- Barrel of a double-acting air cylinder: it guides the piston and holds up to 1 MPa of dry air.
- Each end fits over a cover spigot 49.9 mm across and 5 mm long, with an O-ring round it, and is clamped against the cover's face.
- Piston: 19.5 mm long, with a seal and guide ring for a 50 mm bore. It travels 60.5 mm and stops on the spigots.
- Four tie rods clamp the tube endwise with 18.8 kN in all.
- A trunnion block with a 55.4 mm bore surrounds it and must not touch it.
- The seals are pushed in from the ends at assembly.
- 3,000 a year.

Length follows from the stack: 60.5 of travel, 19.5 of piston and two 5 mm spigots make 90 mm. The outside is 55 mm, which leaves 0.2 mm all round inside the trunnion.

The 2.5 mm wall has little to do against air: 1 x 25 / 2.5 = 10 MPa. The clamping load is the harder case. Each mouth opens to 50.8 mm over the last millimetre, so that seals slide in without being cut, and this leaves 349 mm² of end face. At 18.8 kN that is 54 MPa, which 6063-T6 carries well.

Drawn tube comes close to size, so it is only sawn, faced, fine bored and chamfered. Hard anodising gives the bore a surface that lasts under seals running in dry air.

The part in CadQuery (millimetres):

```python
"""Tube."""

import cadquery as cq

BORE = 50
TUBE_L = 90
TUBE_D = 55

TUBE_LEAD = (0.4, 1)  # lead-in for the seals

mouth, depth = BORE / 2 + TUBE_LEAD[0], TUBE_LEAD[1]

# the half section in (radius, z), revolved about z
tube = (
    cq.Workplane("XZ")
    .polyline([
        (mouth, 0),
        (TUBE_D / 2, 0),
        (TUBE_D / 2, TUBE_L),
        (mouth, TUBE_L),
        (BORE / 2, TUBE_L - depth),
        (BORE / 2, depth),
    ])
    .close()
    .revolve(360, (0, 0, 0), (0, 1, 0))
)

result = tube
```
